This yoke carries a 7.4 kg outdoor stage light from a truss. Heights are from the tilt axis, widths from the centre plane.

- Tilt axis: an M8 stud each side. 32 mm friction washers bear on the yoke's inner faces at ±112.5 mm.
- Height 65 mm: a swivel for a folding stand butts on each inner face at ±124.5 mm, held by two M4 countersunk screws 6 mm above and below that height.
- The head's flange reaches ±114 mm as it turns, and the head sweeps a 165 mm radius.
- The folded stand's bar is 46 mm wide with its top at 253 mm. A 22 mm notch at its centre makes room for the clamp bolt's head. The yoke must clear it and stop its rear edge, 23 mm behind centre.
- Top: an M12 clamp bolt at the centre, or two M8 screws 106 mm apart. No higher than 300 mm.

Proof load is 730 N at the centre. It lives in rain. Our press brake can't hold an 8 mm folded edge. We need 3,000 a year.

A strap that steps in at its feet and takes 730 N at mid-span suits laser-cut, folded S355 steel, powder coated. I use 4 mm plate.

As a simple beam over 253 mm, the crossbar sees 46 N m. Flat plate 46 mm wide, less a 13 mm bolt hole, would reach 525 MPa against a yield of 355. A lip folded down along the rear edge, 14 mm deep overall, brings that to about 238 MPa. The brake can hold it, and its inner face, 23 mm behind centre, stops the stand. Reliefs 4 mm wide free its ends for bending.

The top is at 262 mm, which leaves 5 mm over the stand's bar. Each leg steps in 12 mm at 30 degrees. The step starts above the friction washer, so the washer lies on flat plate. Legs are 32 mm wide, like the washer, and widen to 46 mm at the bar. The crossbar's two M8 holes are tapped in the plate.

CAD program (CadQuery, mm):

```python
"""Main yoke."""

from math import cos, radians, sin, tan
import cadquery as cq

YOKE_T = 4
STRAP_HALF = 16
BAR_HALF = 23
CORNER_R = 9
BEND_R = 4
YOKE_X, YOKE_Z, FOOT_X, JOG_Z, JOG_ANGLE = 128.5, 262, 116.5, 19, 30
SWIVEL_Z = 65
SWIVEL_SCREWS = 12
TAPER = (98, 155)
LIP_HALF, LIP_CORNER, RELIEF = 99, 3, 4
LIP_DROP = 14  # 8 mm is too short to lie on the brake's die
CLAMP_HOLE = 13  # for the M12 bolt of a truss clamp
OMEGA_THREAD = 8
OMEGA_SPAN = 106
SWIVEL_SINK_D = 9.4
PIVOT_HOLE = 8.8
CLEAR = {3: 3.4, 4: 4.5, 8: 8.4}


def ring(radius, count, start=0):
    return [(radius * cos(radians(start + 360 * k / count)), radius * sin(radians(start + 360 * k / count))) for k in range(count)]


JOG_TOP = JOG_Z + (YOKE_X - FOOT_X) / tan(radians(JOG_ANGLE))
SWIVEL_HOLES = ring(SWIVEL_SCREWS / 2, 2, 90)


def strap(outer, inner, radii):
    """A bent strap, from the corners of its outer and inner faces and the radii of their bends."""
    section = outer + [(-x, z) for x, z in outer[::-1]] + [(-x, z) for x, z in inner] + inner[::-1]
    body = cq.Workplane("XZ").polyline(section).close().extrude(BAR_HALF, both=True)
    for (x, z), r in zip(outer[1:] + inner[1:], radii[0] + radii[1]):
        body = (
            body.edges("|Y")
            .filter(lambda e: abs(abs(e.Center().x) - x) < 0.01 and abs(e.Center().z - z) < 0.01)
            .fillet(r)
        )
    return body


def leg_outline(start, top):
    """A leg seen from the side: round at its pivot, and wider toward the crossbar."""
    side = [(STRAP_HALF, 0), (STRAP_HALF, start + TAPER[0]), (BAR_HALF, start + TAPER[1]), (BAR_HALF, top)]
    return (
        cq.Workplane("YZ")
        .polyline(side + [(-y, z) for y, z in side[::-1]])
        .threePointArc((0, -STRAP_HALF), side[0])
        .close()
    )


t, shift = YOKE_T, YOKE_T * tan(radians(JOG_ANGLE / 2))
outer = [(FOOT_X, -STRAP_HALF), (FOOT_X, JOG_Z), (YOKE_X, JOG_TOP), (YOKE_X, YOKE_Z)]
inner = [(FOOT_X - t, -STRAP_HALF), (FOOT_X - t, JOG_Z + shift), (YOKE_X - t, JOG_TOP + shift), (YOKE_X - t, YOKE_Z - t)]
lip_y = BEND_R - BAR_HALF

yoke = strap(outer, inner, ([BEND_R, BEND_R + t, CORNER_R + t], [BEND_R + t, BEND_R, CORNER_R]))
yoke = yoke.intersect(leg_outline(SWIVEL_Z, YOKE_Z).extrude(YOKE_X + 1, both=True))

# room for the lip's bend, with round reliefs at its ends, and the holes of the crossbar
yoke = yoke.cut(
    cq.Workplane("XY", origin=(0, lip_y - 5, YOKE_Z)).rect(2 * (LIP_HALF + RELIEF), 10).extrude(-t)
)
yoke = yoke.cut(
    cq.Workplane("XY", origin=(0, 0, YOKE_Z))
    .circle(CLAMP_HOLE / 2)
    .pushPoints([(s * (LIP_HALF + RELIEF / 2), lip_y) for s in (-1, 1)])
    .circle(RELIEF / 2)
    .pushPoints(ring(OMEGA_SPAN / 2, 2))
    .circle(OMEGA_THREAD / 2)
    .extrude(-t)
)

# the lip stiffens the crossbar and stops the folded stand
bend_z = YOKE_Z - t - BEND_R
diagonal = cos(radians(45))
lip = (
    cq.Workplane("YZ")
    .moveTo(lip_y, YOKE_Z)
    .threePointArc(
        (lip_y - (BEND_R + t) * diagonal, bend_z + (BEND_R + t) * diagonal),
        (-BAR_HALF - t, bend_z),
    )
    .lineTo(-BAR_HALF - t, YOKE_Z - LIP_DROP)
    .lineTo(-BAR_HALF, YOKE_Z - LIP_DROP)
    .lineTo(-BAR_HALF, bend_z)
    .threePointArc(
        (lip_y - BEND_R * diagonal, bend_z + BEND_R * diagonal),
        (lip_y, YOKE_Z - t),
    )
    .close()
    .extrude(LIP_HALF, both=True)
    .edges("|Y")
    .fillet(LIP_CORNER)
)
yoke = yoke.union(lip)

yoke = yoke.cut(cq.Workplane("YZ").circle(PIVOT_HOLE / 2).extrude(YOKE_X, both=True))
for side, s in ((">X", 1), ("<X", -1)):
    yoke = (
        yoke.faces(side)
        .workplane(origin=(s * YOKE_X, 0, SWIVEL_Z))
        .pushPoints(SWIVEL_HOLES)
        .cskHole(CLEAR[4], SWIVEL_SINK_D, 90, depth=t)
    )

result = yoke
```
